This piece carries a 22 kg robot arm on its stand and lets the supply cable in. Datum: z = 0 on the stand, on the arm's vertical axis.

- Stand: four M8 screws on a 132 mm circle at 45°, 135°, 225° and 315°, driven from above. Two 8 mm dowels on the same circle, at 90° and 270°, stand 8 mm proud.
- First joint: a spigot Ø105.92 from z = 87.5 to 99. It has ten radial M4 threads at z = 93.1, at ±30° to ±150° in 30° steps, and an M3 alignment screw at 180°. The heads are countersunk, under a band on Ø113, and the joint above is Ø116.
- Cable: Ø9.3, in an M16 gland with a 19 mm hexagon, low at 180°. Inside, two ring lugs and a tie anchor need M4 threads reached from below.

In an emergency stop the loads reach 215 Nm of twist or of tipping. It stands indoors and gets splashed. We need 4,000 a year, on an area 170 mm square.

The tipping load is modest: even a single M8 screw, 141 mm from the far edge, would take only 215 Nm / 141 mm = 1.5 kN. Stiffness and a castable shape decide the rest.

I choose gravity die-cast A356. The hollow narrows toward the top, so one core draws out downward, and 4,000 pieces do not call for a pressure die. The shell is 5 mm thick at the skirt and flares from the joint's Ø116 to Ø150, which spreads the screws' load. Scoops 19 mm wide give a key straight access to the M8 heads, on pads 10 mm thick.

One dowel hole is round, Ø8.04, and places the foot. The other is a slot 9 mm long, so it only sets the angle and tolerates scatter in the stand. The collar's bore is turned to Ø106 after casting. A Ø22 spot face gives the gland a flat seat, and three inner bosses carry the M4 threads.

The part in build123d (millimetres):

```python
"""Foot."""

import math
from types import SimpleNamespace as Sizes
from build123d import *

SHOULDER_HEIGHT = 162.5
LEAD = 0.5  # lead-in chamfer
BREAK = 0.3  # the same on small or thin pieces
DRAFT = math.tan(math.radians(1))
PITCH = {2: 0.4, 2.5: 0.45, 3: 0.5, 4: 0.7, 6: 1, 8: 1.25, 16: 1.5}
CLEARANCE = {2: 2.4, 2.5: 2.7, 3: 3.4, 4: 4.5, 6: 6.6, 8: 8.5}
SUNK_HEAD = 2.24  # ISO 10642, times the thread
LARGE_SEAM = Sizes(r=58, collar=56.5, spigot=53, width=12, row=5.6, screw=4, screw_length=10, grip=7, slide=1.5)
SMALL_SEAM = Sizes(r=38.5, collar=37, spigot=33.5, width=8.5, row=4.25, screw=3, screw_length=8, grip=5, slide=1)
SEAM_GAP = 0.5
SEAM_SCREWS = [side * angle for side in (1, -1) for angle in range(30, 180, 30)]
SEAM_KEY = 180
SEAM_KEY_D = 3
SEAM_SINK = 0.15  # the heads lie under the collar's face
LARGE = Sizes(
    name="Large", seam=LARGE_SEAM, r=58, wall=3, front=-63, rim=36, slant=21.5,
    cap_top=63.5, cap_wall=2.5, cap_draft=2, cap_round=9, post_circle=47, posts=(35, 140, 220, 325), cap_ribs=(),
    gear_face=-34, bulkhead=6, gear_r=55, brim=3.3, gear_grip=24, gear_circle=51,  # strain wave gear, size 25
    gear_screw=4, gear_screw_length=30, gear_screws=12, gear_clock=15,
    spline_face=-69, spline_r=42.5, spline_width=10, spline_circle=38.5, flange_screw_length=25,
    cup_r=30.6, cup_wall=0.5, race_r=43.5, race_depth=3.5,
    stator_r=38, stator_bore=26, stack=25, winding=3.5, coils=18, coil_start=5.5, rotor_bore=18,
    bearing="6805", journal=12.5, bearing_r=18.5, bearing_width=7, ring_r=14.4,
    wave_seat=14, seal_seat=16, motor_seal_r=21, track=12, flange_seal_r=16, flange_seal_width=4, seal_lead=1.25,
    wave_ring=Sizes(groove=13.3, thick=1.5, width=3.2, land=2.3),  # the wave generator's spiral ring, in a DIN 471 groove
    shaft_bore=9.5, brake_seat=12, groove=11.45, clip=1.2, star=2, star_root=6, pin_circle=32, guide_r=5, guide_collar=6,
    tube_r=9, tube_bore=7, tube_clock=45, encoder_r=19.5, hub_r=22,
    brim_ring=Sizes(bore=90, cord=1.5), spline_ring=Sizes(bore=66, cord=1.5),  # the O-rings in the gear's two faces
    strip=0.4, preload_free=2.5, brake_springs=2, brake_strip=0.4, brake_free=2.7, brake_fitted=1.8,  # wave springs
    top_post=14, flat=43, meanders=4, meander_web=4.8,
    bus_amps=12, wire="AWG20 PTFE flex", wires_a_pole=2, motor_amps=12, motor_wire="AWG16 PTFE flex",
    rated=120, peak=150)
SMALL = Sizes(
    name="Small", seam=SMALL_SEAM, r=38.5, wall=2.7, front=-45, rim=24.5, slant=21.5,
    cap_top=57, cap_wall=2, cap_draft=3, cap_round=9, post_circle=30, posts=(60, 180, 300), cap_ribs=(170, 190),
    gear_face=-24.5, bulkhead=5, gear_r=35, brim=2.4, gear_grip=16.5, gear_circle=32,  # strain wave gear, size 14
    gear_screw=3, gear_screw_length=22, gear_screws=8, gear_clock=0,
    spline_face=-48, spline_r=25, spline_width=6, spline_circle=22, flange_screw_length=16,
    cup_r=17.7, cup_wall=0.4, race_r=26.5, race_depth=2.5,
    stator_r=25, stator_bore=15, stack=13, winding=4, coils=12, coil_start=6.5, rotor_bore=11,
    bearing="6803", journal=8.5, bearing_r=13, bearing_width=5, ring_r=9.95,
    wave_seat=9.5, seal_seat=11, motor_seal_r=14, track=8, flange_seal_r=12, flange_seal_width=3, seal_lead=1,
    wave_ring=Sizes(groove=9, thick=1.2, width=1.9, land=1.5),  # the wave generator's spiral ring, in a DIN 471 groove
    shaft_bore=6.5, brake_seat=8, groove=7.6, clip=1, star=1.5, star_root=3, pin_circle=21, guide_r=3.25, guide_collar=4,
    tube_r=6, tube_bore=4.5, tube_clock=0, encoder_r=14, hub_r=16,
    brim_ring=Sizes(bore=55, cord=1), spline_ring=Sizes(bore=38, cord=0.6),  # the O-rings in the gear's two faces
    strip=0.3, preload_free=2.1, brake_springs=1, brake_strip=0.25, brake_free=2.3, brake_fitted=1.6,  # wave springs
    top_post=11, flat=27, meanders=3, meander_web=3,
    bus_amps=5, wire="AWG22 PTFE flex", wires_a_pole=1, motor_amps=1.6, motor_wire="AWG22 PTFE flex",
    rated=14, peak=28)
LARGE.sockets = {"J1": (-23.5, 27, 90), "J2": (-23.5, -27, 90), "J3": (-22.5, 16, 0), "J4": (-22.5, -16, 0), "J5": (36, 0, 270), "J6": (-34, -17, 0),
                 "J7": (18, 27, 0), "J8": (-34, 17, 0)}
SMALL.sockets = {"J1": (-20, 11, 0), "J2": (-20, -11, 0), "J3": (-13.5, 18.3, 0), "J4": (-13.5, -18.3, 180), "J5": (23, 0, 270), "J6": (16.5, -19, 180),
                 "J7": (23.5, 13, 270)}
SHAFT_NOSE = 1.2  # beyond the flange seal
TUBE_FLANGE = Sizes(thick=3, wall=2, screw=2, screw_length=5, edge=2.2)  # the cable tube's, and the hub's end wall that it is screwed to
PRELOAD = 1.2  # fitted height of the front bearing's wave spring
WAVE_RING = Sizes(play=0.1, room=0.5)  # in its groove, and round it when it is spread
FRICTION = Sizes(thick=0.8, lining=0.5, shim=0.8, width=3.5, flat=0.7, play=0.1)
PIN = Sizes(shank=2.5, head=4, head_height=2, neck=1.5, neck_length=6, lift=3, short=0.5)
GUIDE = Sizes(neck=3.25, neck_height=2.5, collar=1, sink=0.5, play=0.1)  # the pin's bush
PIN_SPRING = Sizes(wire=0.45, outer=7.7, coils=3, free=8, fitted=3.5)  # 0.55 N with the brake set, 1.65 N released
POST = Sizes(af=5.5, thread=3, stud=6, long_stud=10, socket=7, lower=16, middle=10)
BOARD = 1.6
MOTOR_CODE = Sizes(r=17.25, height=4, disc=1.2, reader_r=13.5, reader=5, reader_height=0.9, gap=0.4)
READER = Sizes(gap=0.5, output=3, bush=2, race=0.5, wall=1.7)  # the output encoder's head, on a ball bearing of its own
CODE_RING = Sizes(disc=1.5, hub=2.5, output=4.5, screw=2, screw_length=3, screw_z=1.4, screw_angle=108, flat=0.25, shoulder=0.25)
MEANDER = Sizes(sheet=0.8, angle=95, spread=22, rim=2.5, eye=3.4)
for j in (LARGE, SMALL):  # the stack of each joint, from the gear to the cap
    j.flange_face = j.front - j.seam.width
    j.front_bearing = j.spline_face - j.bearing_width
    j.flange_seal = j.front_bearing - PRELOAD - j.flange_seal_width
    j.shaft_nose = j.flange_seal - SHAFT_NOSE
    j.tube_seat = j.shaft_nose - LEAD - TUBE_FLANGE.thick
    j.tube_flange = j.flange_seal_r - 1
    j.encoder_seat = j.tube_r - CODE_RING.shoulder
    j.hub_end = j.tube_seat - TUBE_FLANGE.wall
    j.floor = j.gear_face + j.bulkhead
    j.stack_start = j.gear_face + j.coil_start + j.winding
    j.rear_bearing = j.stack_start + j.stack + j.winding + 1
    j.carrier_face = j.rear_bearing + (j.bearing_width + 1) / 2
    j.carrier_top = j.rear_bearing + j.bearing_width + 2
    j.carrier_r = j.post_circle + 3.5
    j.pin_head = j.carrier_top - GUIDE.sink + PIN_SPRING.fitted
    j.star_z = j.pin_head + PIN.lift
    j.star_r = j.pin_circle - PIN.neck - 0.7
    j.linings = (j.star_z - FRICTION.lining, j.star_z + j.star)
    j.friction_rings = (j.linings[0] - FRICTION.thick, j.linings[1] + FRICTION.lining)
    j.springs = [j.friction_rings[0] - j.brake_fitted - k * j.brake_strip for k in reversed(range(j.brake_springs))]  # nested
    j.shim = j.springs[0] - FRICTION.shim
    j.clips = (j.shim - j.clip, j.friction_rings[1] + FRICTION.thick)
    j.shaft_flats = j.clips[0] + LEAD
    j.spacer = j.rear_bearing + j.bearing_width
    j.wave_groove = j.spline_face + j.wave_ring.land
    j.wave_start = j.wave_groove + j.wave_ring.thick + WAVE_RING.play
    j.wave_end = j.spline_face + 2 * j.spline_width
    j.key = (j.wave_start + j.wave_end) / 2
    j.board = j.carrier_top + POST.lower
    j.motor_ring = j.board - MOTOR_CODE.reader_height - MOTOR_CODE.gap - MOTOR_CODE.height
    j.shaft_end = j.motor_ring + MOTOR_CODE.height - MOTOR_CODE.disc
    j.plate = j.board + BOARD + POST.middle
    j.output_ring = j.plate - READER.output - READER.gap - CODE_RING.output
    j.tube_top = j.plate + READER.bush + LEAD
    j.cap_seat = j.plate + MEANDER.sheet + j.top_post
FOOT = Sizes(r=75, skirt=30, cone=80, wall=5, pad=10, circle=66, screw=8, scoop=9.5,
             dowel=8, dowel_hole=8.04, dowel_slot=9, dowel_depth=9, gland=16, gland_z=14, gland_face=74, gland_spot=22,
             earth=4, earth_depth=9, earth_r=60, earth_z=22, lug=0.8, stock=1.1)
FOOT.shoulder = SHOULDER_HEIGHT + LARGE.flange_face
FOOT_SCREWS = (45, 135, 225, 315)
FOOT_DOWELS = (90, 270)
FOOT_BOSSES = (0, 200, 70)  # for the earth wire, the cable's screen and the first trunk's tie anchor


def polar(r, angle, z=0):
    return Vector(r * math.cos(math.radians(angle)), r * math.sin(math.radians(angle)), z)


def half_section(*corners):
    """The half section of a round piece. A corner is (r, z), or (r, z, "C", chamfer), or (r, z, "R", radius)."""
    with BuildSketch(Plane.XZ) as section:
        with BuildLine():
            Polyline(*[corner[:2] for corner in corners], close=True)
        make_face()
        for r, z, kind, size in (corner for corner in corners if len(corner) > 2):
            vertex = section.vertices().sort_by_distance((r, z, 0))[0]
            chamfer(vertex, size) if kind == "C" else fillet(vertex, size)
    return section.sketch


def turned(*corners):
    with BuildPart() as body:
        revolve(half_section(*corners), Axis.Z)
    return body.part


def drilled(d, depth):
    """A drilled hole with its point, from z = 0 down."""
    return turned((0, 1), (d / 2, 1), (d / 2, -depth), (0, -depth - 0.3 * d))


def tapped(size, depth):
    """A blind thread from z = 0 down; the core hole goes two pitches further."""
    core, end = (size - PITCH[size]) / 2, -depth - 2 * PITCH[size]
    return turned((0, 1), (size / 2, 1), (size / 2, -depth), (core, -depth), (core, end), (0, end - 0.6 * core))


def countersunk(size, depth):
    """A clearance hole for an ISO 10642 screw whose head is level with z = 0."""
    hole, head = CLEARANCE[size] / 2, SUNK_HEAD * size / 2
    return turned((0, LEAD), (head + LEAD, LEAD), (hole, hole - head), (hole, -depth), (0, -depth))


def on_circle(r, angles, z=0):
    return [Pos(polar(r, angle, z)) * Rot(0, 0, angle) for angle in angles]


def radial(r, angles, z):
    """Places on a cylinder, with +z pointing outward."""
    return [place * Rot(0, 90, 0) for place in on_circle(r, angles, z)]


FLIP = Rot(180, 0, 0)
STANDING = (Align.CENTER, Align.CENTER, Align.MIN)


def from_below(places):
    return [place * FLIP for place in places]


def collar(seam):
    end = seam.width - SEAM_GAP
    return turned((0, 0), (seam.collar, 0), (seam.collar, end, "C", BREAK), (0, end))


def collar_cuts(seam):
    """The bore and the radial holes of a collar."""
    end = seam.width - SEAM_GAP
    with BuildPart() as cuts:
        revolve(half_section((0, -LEAD), (seam.spigot, -LEAD), (seam.spigot, end - BREAK), (seam.spigot + BREAK, end), (0, end)), Axis.Z)
        with Locations(radial(seam.collar - SEAM_SINK, SEAM_SCREWS, seam.row)):
            add(countersunk(seam.screw, seam.grip))
        with Locations(radial(seam.collar, [SEAM_KEY], seam.row)):
            add(drilled(SEAM_KEY_D + 0.1, seam.grip))
    return cuts.part


def foot_lobes(angles, circle, half, floor, draft=1):
    """Upright tongues that reach in from the foot's rim to a circle."""
    with BuildPart() as lobes:
        with BuildSketch(Plane.XY.offset(floor)):
            with Locations(on_circle(circle + 10, angles)):
                SlotCenterToCenter(20, 2 * half)
        extrude(amount=FOOT.shoulder - floor, taper=-draft)
    return lobes.part


def foot_skin():
    with BuildPart() as skin:
        revolve(half_section((0, 0), (FOOT.r, 0), (FOOT.r - DRAFT * FOOT.skirt, FOOT.skirt, "R", 20), (LARGE.r + 0.2, FOOT.cone, "R", 20),
                             (LARGE.r, FOOT.shoulder), (0, FOOT.shoulder)), Axis.Z)
        add(foot_lobes(FOOT_SCREWS, FOOT.circle + 2.5, FOOT.scoop, FOOT.pad, draft=0.55), mode=Mode.SUBTRACT)
    return skin.part


def foot_room(low=0):
    """The hollow, with bosses for the screws, the dowels and the wiring."""
    top, neck = FOOT.shoulder + LARGE_SEAM.width - SEAM_GAP + FOOT.stock, LARGE_SEAM.spigot - FOOT.stock
    with BuildPart() as room:
        revolve(half_section((0, low), (FOOT.r - FOOT.wall - DRAFT * low, low), (FOOT.r - FOOT.wall - DRAFT * FOOT.skirt, FOOT.skirt),
                             (neck, FOOT.cone), (neck - DRAFT * (top - FOOT.cone), top), (0, top)), Axis.Z)
        add(foot_lobes(FOOT_SCREWS, FOOT.circle + 2.5, FOOT.scoop + 4, -2), mode=Mode.SUBTRACT)
        add(foot_lobes(FOOT_DOWELS, FOOT.circle, FOOT.dowel / 2 + 2, -2), mode=Mode.SUBTRACT)
        add(foot_lobes(FOOT_BOSSES, FOOT.earth_r, 4.5, FOOT.earth_z), mode=Mode.SUBTRACT)
    return room.part


def foot_bosses():
    return from_below(on_circle(FOOT.earth_r, FOOT_BOSSES, FOOT.earth_z))


LARGE.leads = Sizes(motor=75, brake=22, encoder=25, branches={"J1": 61, "J2": 61, "J3": 66, "J4": 66, "J8": 84}, arch=57, aside=10, bundle=3.4)
SMALL.leads = Sizes(motor=60, brake=45, encoder=22, branches={"J1": 35, "J2": 35, "J3": 27, "J4": 27}, arch=45, aside=2, bundle=2.6)

with BuildPart() as body:
    add(foot_skin())
    with Locations((0, 0, FOOT.shoulder)):
        add(collar(LARGE_SEAM))
        add(collar_cuts(LARGE_SEAM), mode=Mode.SUBTRACT)
    add(foot_room(), mode=Mode.SUBTRACT)
    with Locations(on_circle(FOOT.circle, FOOT_SCREWS)):
        Cylinder(CLEARANCE[FOOT.screw] / 2, FOOT.pad, align=STANDING, mode=Mode.SUBTRACT)
    hole, slot = on_circle(FOOT.circle, FOOT_DOWELS)  # the hole places the foot on its dowels, and the slot clocks it
    with Locations(hole * FLIP):
        add(drilled(FOOT.dowel_hole, FOOT.dowel_depth), mode=Mode.SUBTRACT)
    with BuildSketch():
        with Locations(slot):
            SlotOverall(FOOT.dowel_slot, FOOT.dowel_hole)
    extrude(amount=FOOT.dowel_depth, mode=Mode.SUBTRACT)
    with Locations(foot_bosses()):
        add(tapped(FOOT.earth, FOOT.earth_depth), mode=Mode.SUBTRACT)
    with Locations(radial(FOOT.gland_face, [180], FOOT.gland_z)):
        Cylinder(FOOT.gland_spot / 2, FOOT.wall, align=STANDING, mode=Mode.SUBTRACT)
        Hole(FOOT.gland / 2, 2 * FOOT.wall)

result = body.part
```
